Two nested compression springs balance a robot's arm by pushing this disc along a can of 350.8 mm bore. At full stroke the outer spring presses on its front face with 17 kN at 306 mm mean diameter, the inner with 12 kN at 238 mm, through a centring ring 272 mm outside and 150 mm inside. A rod passes through the centre with a 23.9 mm shank. Its 40 mm shoulder bears on the front, an M24 nut on the back. A separate guide ring, 350 mm outside and 150 mm inside, is held to the back by four M8 screws on a 184 mm circle, and it alone may touch the can. Air must pass freely as the disc travels. Yearly need: 400.

Half of each spring's force acts at 2r/π from the centre, so a diameter of the disc carries 8.5 × 0.097 + 6 × 0.076 = 1.28 kN m. At 25 mm thick, less the holes on that line, the section modulus is 28,200 mm³ and the mean stress 45 MPa. It rises near the bore, so I take S355 rather than mild steel.

A flat disc needs nothing but a laser and four tapped holes. The outside is 342.8 mm, which stays 4 mm off the can and leaves the guiding to the ring. The centre hole is 24.3 mm for the shank.

Two 24 mm holes, 55 mm from the centre, let the air through. They end 67 mm out, inside the ring's 75 mm opening, so the ring doesn't cover them. The M8 threads are 16 mm deep and blind.

The model, in CadQuery:

```python
"""Piston."""

import math
import cadquery as cq

CAN_D = 368
CAN_WALL = 9
HONING = 0.4
CAN_BORE = CAN_D - 2 * (CAN_WALL - HONING)
PISTON_T = 25

# M8 taps for the guide ring
TAP_D = 8
TAP_DEPTH = 16
PITCH = 1.25
DRILL_D = round(TAP_D - PITCH, 1)
DRILL_DEPTH = TAP_DEPTH + 2.5 * PITCH
DRILL_TIP = DRILL_D / 2 / math.tan(math.radians(59))

piston = (
    cq.Workplane("XY")
    .circle(CAN_BORE / 2 - 4)
    .circle(12.15)
    .pushPoints([(55, 0), (-55, 0)])
    .circle(12)
    .extrude(PISTON_T)
)

tap = (
    cq.Workplane("XZ")
    .polyline([
        (0, 0),
        (TAP_D / 2, 0),
        (TAP_D / 2, TAP_DEPTH),
        (DRILL_D / 2, TAP_DEPTH),
        (DRILL_D / 2, DRILL_DEPTH),
        (0, DRILL_DEPTH + DRILL_TIP),
    ])
    .close()
    .revolve(360, (0, 0), (0, 1))
)
PISTON_TAPS = (
    cq.Workplane("XY")
    .polarArray(184 / 2, 45, 360, 4)
    .eachpoint(lambda loc: tap.val().moved(loc))
)

result = piston.cut(PISTON_TAPS)
```
